A barbecue thermometer's pointer shaft must be held on the dial's centre at the top of the probe tube. Heights are from the tube's top end.

- Tube: stainless, 4.4 mm bore, 5 mm outside. A flat steel collar, 13 mm across, surrounds it at the same level.
- Shaft: stainless, 1.2 mm, turning just over one turn at most and rising about 1 mm as it heats. The drive is weak, so it must run freely, with 0.08 to 0.18 mm of play on the diameter.
- The shaft is already in the tube, standing loosely, when this piece goes on from above.
- The dial's underside is 0.6 mm above the tube's end.
- Dry, no lubricant, up to about 250 °C.
- 100,000 a year, fitted by hand at a bench.

Brass C360 turns cleanly and runs dry against stainless. It also grows slightly more than the steel tube when hot, so a press fit does not loosen.

The shank is 4.43 mm across, knurled, and pressed 2.5 mm into the 4.4 mm bore. A head 5.5 mm wide and 0.4 mm thick stops it at the tube's end. That leaves 0.2 mm under the dial, which keeps the guide from working out.

The hole is 1.35 mm, for 0.15 mm of play on the shaft. A drill that cuts large could take it past 0.18 mm, so drill size has to be watched.

Since the shaft stands loose at assembly, the lower end opens in a 90° cone, 3 mm across, that finds its tip. The cone leaves a bearing about 2.1 mm long. The shank's lower edge is chamfered 0.3 mm for pressing.

CAD program (FreeCAD, mm):

```python
"""Guide."""

import FreeCAD as App
import Part
from FreeCAD import Vector

STEM_D = 5
STEM_WALL = 0.3
STEM_BORE = STEM_D - 2 * STEM_WALL
CHAMFER = 0.3
GUIDE_D, GUIDE_L, GUIDE_MOUTH = STEM_BORE + 0.03, 2.5, 3  # its shank is knurled, and drawn plain
GUIDE_HEAD_D, GUIDE_HEAD_H = 5.5, 0.4  # the dial, just above, keeps it in
SHAFT_D = 1.2  # the pointer shaft
GUIDE_HOLE = SHAFT_D + 0.15

profile = Part.makePolygon([
    Vector(GUIDE_HOLE / 2, 0, GUIDE_HEAD_H),
    Vector(GUIDE_HEAD_D / 2, 0, GUIDE_HEAD_H),
    Vector(GUIDE_HEAD_D / 2, 0, 0),
    Vector(GUIDE_D / 2, 0, 0),
    Vector(GUIDE_D / 2, 0, -GUIDE_L + CHAMFER),
    Vector(GUIDE_D / 2 - CHAMFER, 0, -GUIDE_L),
    Vector(GUIDE_MOUTH / 2, 0, -GUIDE_L),
    Vector(GUIDE_HOLE / 2, 0, -GUIDE_L + (GUIDE_MOUTH - GUIDE_HOLE) / 2),  # the cone finds the shaft's end
    Vector(GUIDE_HOLE / 2, 0, GUIDE_HEAD_H),
])
guide = Part.Face(profile).revolve(Vector(0, 0, 0), Vector(0, 0, 1), 360)

result = guide
Part.show(result)
```
